The nozzle directs a blast of SF6 across the arc between a fixed 20 mm pin and a hollow contact that draws away from it. It travels with the moving contacts, whose head is its datum face. Twelve 8 mm ports on a 58 mm circle feed gas up through that face, around an inner nozzle 49 mm across and 100 mm tall. A contact tube of 78.2 mm bore and 82 mm height surrounds the foot, with a recess 86.2 mm across and 6 mm deep to hold it down. When closed, the free height above the head is 202 mm. The arc reaches 40 kA, and the surface must not turn conductive. 900 pieces are used each year.

I choose PTFE because it insulates, and what the arc takes off it leaves as gas and not as a conducting char. It is turned from sintered rod, with throat and diffuser bored in the same chucking as the outside, so the pin runs central.

A collar 86 mm across and 6 mm thick fits the recess and is clamped there. The body is 78 mm across and 180 mm long, which leaves 22 mm above it when closed.

The lower bore is 66 mm, flush with the outer edge of the ports. It leaves an 8.5 mm channel around the inner nozzle, then turns inward over that nozzle's top through an 8 mm gap. The throat is 21 mm, half a millimetre clear of the pin all round, so the pin nearly plugs it until it withdraws. Beyond 120 mm the bore widens at about 20° a side to let the gas expand.

The model, in CadQuery:

```python
"""Main nozzle."""

import cadquery as cq

NOZZLE_D = 78
NOZZLE_L = 180
THROAT_Z = (108, 120)
ARC_PIN_D = 20

r, throat, (start, end) = NOZZLE_D / 2, ARC_PIN_D / 2 + 0.5, THROAT_Z

# (radius, z)
profile = (
    cq.Sketch()
    .polygon([(33, 0), (r + 4, 0), (r + 4, 6), (r, 6), (r, NOZZLE_L), (33, NOZZLE_L), (throat, end),
              (throat, start + 1.2), (throat + 2, start), (33, start), (33, 0)])
    .vertices(cq.selectors.NearestToPointSelector((r, NOZZLE_L, 0)))
    .fillet(3)
    .reset()
    .vertices(cq.selectors.NearestToPointSelector((throat, end, 0)))
    .fillet(20)
    .reset()
    .vertices(cq.selectors.NearestToPointSelector((33, start, 0)))
    .fillet(14)
    .reset()
)

result = cq.Workplane("XZ").placeSketch(profile).revolve(360, (0, 0, 0), (0, 1, 0))
```
